Front cladding for the right-hand corner of a lathe enclosure. X counts from the seam with the next panel, Y back from the front face, Z from the floor.

- Next panel ends at X −2; the end wall's inner face is at X 605.
- Flush with both along Y 160, Z 546; Y 0, Z 780; Y 0, Z 2158; Y 118, Z 2303; Y 848, Z 2388.
- Sill: top at Z 546, M5 threads at X 77 and 467, Y 182.
- Roof lip: face at Y 850, M5 threads at the same X, Z 2405.
- Signal tower on the upper slope at X 537, Y 160: two M5 screws 44 apart, and a cable.
- Name plate, 457 × 107, from X 77, Z 2041: six M5 screws.
- Two spare M5 holes at X 41, Z 2047 and 2112, closed with screws.
- Inside, ribs are welded on at both edges, and a pad for the unloader's slide at X 582, Z 1600.

Coolant inside, 40 a year.

I make the whole corner from one 2 mm DC01 sheet, laser-cut, folded and powder-coated with its ribs. One piece from sill to roof has no cross joint for coolant to leak through.

It is 603 mm wide, which leaves 4 mm at the seam so that both panels can be set straight. Left open, this gap would let coolant run out anywhere from sill to roof. So once both panels are set, it is filled over its whole length with coolant-resistant sealant, 8 mm deep on a 6 mm foam cord pressed in between the two panels' edge ribs; the sealant is cut through before either panel is removed, and renewed afterwards. At the bottom the sheet turns in as a flange 35 mm deep, which lies on the sill. At the top a 30 mm flange stands against the roof's lip. Both are screwed with M5, and the screws come off again when the panel has to be removed.

Holes in the two flanges are plain, because their threads are in the neighbours. Name plate and tower have theirs tapped in the panel itself; they are light. An 18 mm hole between the tower's screws takes its cable, and the tower's foot covers it. Two further tapped holes lie left of the name plate.

The part in FreeCAD (millimetres):

```python
"""Corner panel, in the machine's frame: the brief's X 0 (the seam) is at x = 1293, its Y 0 (the front face) at y = -700; Z is the same."""

import FreeCAD as App
import Part
from FreeCAD import Vector
import math

SHEET = 2
RIGHT_X = 1900
ROOF_Z = 2420
ROOF_LIP_Y = 150
SILL_Y = -540
SILL_Z = 546
FRONT_Y = -700
SEAM_X = 1293
FRONT = [(FRONT_Y, 780), (FRONT_Y, 2158), (-582, 2303)]
RIGHT_SKIN = [(-505, SILL_Z), (SILL_Y, SILL_Z), *FRONT, (ROOF_LIP_Y - SHEET, 2388), (ROOF_LIP_Y - SHEET, ROOF_Z - SHEET)]
TOWER_PLACE = (1830, -540)
NAME_PLATE = ((1370, 1827), (2041, 2148))
PX = Vector(1, 0, 0)
NY = Vector(0, -1, 0)
PZ = Vector(0, 0, 1)


def grown(span, by):
    return span[0] - by, span[1] + by


def spread(first, last, count):
    return [first + (last - first) * k / (count - 1) for k in range(count)]


def on_line(a, b, x, along):
    """A place on the sheet from a to b of a section across x, and the way out of its left face."""
    way = (Vector(0, *b) - Vector(0, *a)).normalize()
    return Vector(x, *a) + way * along, PX.cross(way)


TOWER, TOWER_OUT = on_line(*RIGHT_SKIN[4:6], TOWER_PLACE[0], TOWER_PLACE[1] - FRONT[2][0])
SCREW = 5
CLEARANCE = 5.5


def grid(xs, ys, zs):
    return [Vector(x, y, z) for x in xs for y in ys for z in zs]


RIGHT_SILL_SCREWS = grid((1370, 1760), [-518], [SILL_Z + SHEET])
RIGHT_TOP_SCREWS = grid((1370, 1760), [ROOF_LIP_Y - SHEET], [2405])
NAME_PLATE_SCREWS = grid(spread(*grown(NAME_PLATE[0], -10), 3), [FRONT_Y], grown(NAME_PLATE[1], -10))
SPARE_PLATE_SCREWS = grid([NAME_PLATE[0][0] - 36], [FRONT_Y], (2047, 2112))
TOWER_SCREWS = [TOWER + PX * x for x in (-22, 22)]


def outline(corners, x):
    """A face across X, from (y, z, radius) corners."""
    points = [Vector(x, y, z) for y, z, r in corners]
    bends = []
    for i, p in enumerate(points):
        r = corners[i][2]
        if not r:
            bends.append([p])
            continue
        back = (points[i - 1] - p).normalize()
        ahead = (points[(i + 1) % len(points)] - p).normalize()
        half = back.getAngle(ahead) / 2
        reach = r / math.tan(half)
        middle = (back + ahead).normalize() * (r / math.sin(half) - r)
        bends.append([p + back * reach, p + middle, p + ahead * reach])
    edges = []
    for bend, following in zip(bends, bends[1:] + bends[:1]):
        if len(bend) == 3:
            edges.append(Part.Arc(*bend).toShape())
        edges.append(Part.LineSegment(bend[-1], following[0]).toShape())
    return Part.Face(Part.Wire(edges))


def inset(line, by):
    """The parallel of an open line, to its right."""
    normals = [Vector(b[1] - a[1], a[0] - b[0], 0).normalize() for a, b in zip(line, line[1:])]
    shifts = [(m + n) * (by / (1 + m.dot(n))) for m, n in zip([normals[0], *normals], [*normals, normals[-1]])]
    return [(p[0] + s.x, p[1] + s.y) for p, s in zip(line, shifts)]


def bent(line, by, radius):
    """That parallel with its corner radii, where those of the line are radius[0] at left turns and radius[1] at right turns."""
    left = [(b[0] - a[0]) * (c[1] - b[1]) > (b[1] - a[1]) * (c[0] - b[0]) for a, b, c in zip(line, line[1:], line[2:])]
    return [(*p, r) for p, r in zip(inset(line, by), [0, *[radius[0] + by if turn else radius[1] - by for turn in left], 0])]


def folded(line, span, thick=SHEET):
    """Sheet folded along a line, lying to its right, with an inside radius of one thickness."""
    radius = (thick, 2 * thick)
    section = outline([*bent(line, 0, radius), *reversed(bent(line, thick, radius))], span[0])
    return section.extrude(PX * (span[1] - span[0]))


def holes(d, places, out):
    """Cutters through the sheet, from places on the face that looks along out."""
    return [Part.makeCylinder(d / 2, SHEET + 2, place - out * (SHEET + 1), out) for place in places]


panel = folded(RIGHT_SKIN, (SEAM_X + 2, RIGHT_X - SHEET))  # the 4 mm seam beside it is filled with sealant once both panels are set
panel = panel.cut([
    *holes(18, [TOWER], TOWER_OUT),  # for the tower's cable
    *holes(CLEARANCE, RIGHT_SILL_SCREWS, PZ),
    *holes(CLEARANCE, RIGHT_TOP_SCREWS, NY),
    *holes(SCREW, NAME_PLATE_SCREWS + SPARE_PLATE_SCREWS, NY),
    *holes(SCREW, TOWER_SCREWS, TOWER_OUT),
])

result = panel
Part.show(result)
```
